- Shuts the outer end of a track wheel's bore, holds the outer bearing in place and centres the wheel's outer disc.
- Datum: the bearing's outer face, 0, measured outward.
- Wheel body: bore 21.9, face at 4.
- Bearing: 608, 22 across; only its outer ring may be pressed on.
- Disc: from 4 to 7, screwed to the body; centre hole 22.1, with a recess on its inner side 27.3 across and 1.3 deep.
- The fixed axle, Ø8, ends at 2.2 and carries a circlip 11 across; neither may touch.
- 5 m of silty water outside, a dry bore inside, up to 420 rpm.
- 200 a year.

The disc already has screws, so the cap needs none: a 27 mm flange, 1.3 mm thick, lies in the disc's recess and is clamped against the body.

From the flange a 21.85 mm spigot reaches in to the bearing's outer ring and stops it. A groove at 19.5 mm diameter holds a 1.5 mm O-ring. The body's bore leaves it 1.2 mm, a squeeze of a fifth. The water's push, about 18 N at 5 m, only seats the cap harder.

The spigot is bored to 17 mm, which clears the circlip by 3 mm all round and leaves 1.25 mm of wall under the groove. Outward, a 22 mm body centres the disc with 0.1 mm of play.

Acetal takes up hardly any water, so the spigot keeps its size. Turning from bar suits 200 a year and gives a clean groove.

CAD program (OpenSCAD, mm):

```openscad
// Wheel cap. Its spigot centres the disc on the body, holds the outer bearing and seals the bore.
//
// z runs outward from the track's middle; the bearing's outer face, the brief's datum, lies at z = 16.

$fn = 96;

WHEEL_WEB = [20, 23];
WHEEL_CAP_D = 22;
WHEEL_CAP_ROOM = 27;
WHEEL_BEARING = [8, 22, 7];  // 608
AXLE_SEATS = [-8, 9];        // where the two stand from the track's middle
AXLE_CLIP = AXLE_SEATS[1] + WHEEL_BEARING[2];
HUB_SEAL = [19.5, 1.5];      // an O-ring on the spigot
HUB_GROOVE_W = 2;
HUB_SPIGOT_BORE = 17;
HUB_SEAL_Z = (AXLE_CLIP + WHEEL_WEB[0]) / 2;

spigot = WHEEL_CAP_D - 0.15;
back = WHEEL_WEB[0];

function corner(p) = [p[0] / 2, p[1]];

// The point at a distance from one corner towards another.
function towards(from, to, distance) = from + (to - from) / norm(to - from) * distance;

// Half the section of a round piece, through corners [diameter, z]; a third number chamfers that corner.
module half_section(points) {
    n = len(points);
    polygon([
        for (k = [0 : n - 1])
            let (p = points[k], near = [points[(k + n - 1) % n], points[(k + 1) % n]])
                each (len(p) > 2
                    ? [for (q = near) towards(corner(p), corner(q), p[2])]
                    : [corner(p)])
    ]);
}

// The corners of an O-ring's groove in a wheel's spigot, in the order of rising z.
function spigot_groove(d, z) =
    let (near = z - HUB_GROOVE_W / 2, far = z + HUB_GROOVE_W / 2)
        [[d, near], [HUB_SEAL[0], near], [HUB_SEAL[0], far], [d, far]];

module cap() {
    rotate_extrude()
        half_section([
            [HUB_SPIGOT_BORE, AXLE_CLIP],
            [spigot, AXLE_CLIP, 0.3],
            each spigot_groove(spigot, HUB_SEAL_Z),
            [spigot, back],
            [27, back],
            [27, back + 1.3],
            [WHEEL_CAP_D, back + 1.3],
            [WHEEL_CAP_D, 30, 1.5],
            [14, 30],
            [14, 33, 0.8],
            [0, 33],
            [0, WHEEL_CAP_ROOM],
            [HUB_SPIGOT_BORE, WHEEL_CAP_ROOM]
        ]);
}

cap();
```
